We need the clockwise propeller (seen from above) for a toy quadcopter of up to 70 g with four rotors. It sits straight on a motor shaft 1.0 mm in diameter that stands 5.5 mm out of an 8.5 mm can. The hub must not rub on the can, nor on the brass sleeve, 2.6 mm across, that stands 0.3 mm out of it round the shaft.

Neighbouring rotors of the same size turn on axes 81 mm away. There is 10 mm of height above the can, and everything else on the craft stays at least 2.5 mm below the can's top.

The motor gives 1.8 mN·m at its rated 2 A and 4.5 mN·m stalled, with 0.9 mN·m an ampere, 0.74 ohm and a 3.7 V cell that sags. At rated torque we want 0.25 N of lift; design for 0.3 N. Beginners fit it by thumb, ideally with no more than 30 N, and fingers will meet the blades, so no sharp edges. 100,000 a year.

Torque is the limit, and for one blade shape lift at a given torque falls with diameter. At 75 mm I expect 0.25 N at 14,600 rpm, which needs 2.9 V and leaves room for a sagging cell. Tips clear the neighbours by 6 mm.

PA6 is moulded because it fills thin blades. They twist from 22 degrees at 8 mm radius to about 11 at 34 mm. Their edges stay about 0.5 mm thick or more, so they fill and don't cut.

The hub is 5.5 mm across. Its blind bore is 4.9 mm deep, so the shaft bottoms with the hub 0.6 mm above the can and 0.3 mm above its sleeve. A funnel and a 1.04 mm guide lead in; only the last 1.8 mm grips, at 0.97 mm (+0/-0.06).

I estimate 22 to 43 N to press it on, and more with dry nylon, so the 30 N wish is missed at the tight end. In return, 22 N of friction at 0.5 mm radius holds 11 mN·m, well above stall.

CAD program (CadQuery, mm):

```python
"""Propeller A. z = 0 is the hub's underside, 0.6 above the can's top; CAN_TOP and HUB_Z are heights above the craft's feet."""

from math import radians, tan
import cadquery as cq

CAN_TOP = 42
SHAFT_OUT = 5.5
PROP_D, HUB_D, HUB_H, DOME_H, HUB_BORE = 75, 5.5, 8.2, 3.5, 0.97
FUNNEL_D, FUNNEL_H, GUIDE_BORE, GRIP_L = 2.4, 1.3, 1.04, 1.8  # only the bore's end grips, so that a thumb can press it on
SPRUE_FLAT = 0.2  # cut off the dome with the sprue
HUB_Z = CAN_TOP + 0.6
BORE_DEPTH = CAN_TOP + SHAFT_OUT - HUB_Z
BLADE_Z, BLADE_HALF = 2.2, 6  # height of the blade's middle; half the width over which its sections are given
BLADE_SECTIONS = (  # radius, pitch angle, camber, thickness
    (1.2, 30, 0.5, 1.2), (8, 22, 0.6, 1.05), (14.5, 17, 0.6, 0.95), (21, 14.5, 0.6, 0.9), (27.5, 12.5, 0.5, 0.85), (34, 11, 0.4, 0.8), (40.5, 10, 0.3, 0.75))
BLADE_EDGE = 0.35  # share of the thickness that is left at BLADE_HALF; the edges are blunt, so that they fill and don't cut
BLADE_PLAN = ((1.5, 1.9), (5, 3.0), (9, 4.0), (14, 4.8), (19.5, 5.1), (25, 4.9), (30, 4.3), (34, 3.3), (36.5, 2.0))  # radius, half chord


def blade_curve(section, half, lift=0.0):
    """Control points of a blade section's middle line, half to each side; lift 1 gives its back and -1 its face. The leading edge is at -y."""
    r, pitch, camber, thick = section
    share = (half / BLADE_HALF) ** 2
    middle, end = lift * thick / 2, lift * thick / 2 * BLADE_EDGE - camber * share
    rise = half * tan(radians(pitch))
    return [cq.Vector(r, -half, BLADE_Z + end + rise), cq.Vector(r, 0, BLADE_Z + 2 * middle - end), cq.Vector(r, half, BLADE_Z + end - rise)]


def blade():
    """A twisted, cambered blade along +x that turns clockwise, seen from above."""
    sections = []
    for section in BLADE_SECTIONS:
        back, face = blade_curve(section, BLADE_HALF, 1), blade_curve(section, BLADE_HALF, -1)
        sections.append(cq.Wire.assembleEdges([
            cq.Edge.makeBezier(back),
            cq.Edge.makeLine(back[-1], face[-1]),
            cq.Edge.makeBezier(face[::-1]),
            cq.Edge.makeLine(face[0], back[0]),
        ]))
    plan = [*BLADE_PLAN, (PROP_D / 2, 0), *[(r, -w) for r, w in BLADE_PLAN[::-1]]]
    return (
        cq.Workplane("XY")
        .spline(plan)
        .close()
        .extrude(HUB_H, both=True)
        .intersect(cq.Workplane(obj=cq.Solid.makeLoft(sections)))
    )


r, shoulder = HUB_D / 2, HUB_H - DOME_H
one = blade()
hub = (
    cq.Workplane("YZ")
    .polyline([(0, HUB_H), (0, BORE_DEPTH), (HUB_BORE / 2, BORE_DEPTH), (HUB_BORE / 2, BORE_DEPTH - GRIP_L), (GUIDE_BORE / 2, BORE_DEPTH - GRIP_L - 0.3),
               (GUIDE_BORE / 2, FUNNEL_H), (FUNNEL_D / 2, 0), (r - 0.5, 0)])
    .tangentArcPoint((r, 0.5), relative=False)
    .lineTo(r, shoulder)
    .ellipseArc(r, DOME_H, 0, 90)
    .close()
    .revolve(360, (0, 0), (0, 1))
)
sprue = cq.Workplane("XY", origin=(0, 0, HUB_H - SPRUE_FLAT)).box(HUB_D, HUB_D, DOME_H, centered=(True, True, False))
propeller = hub.cut(sprue).union(one).union(one.rotate((0, 0, 0), (0, 0, 1), 180))

result = propeller
```
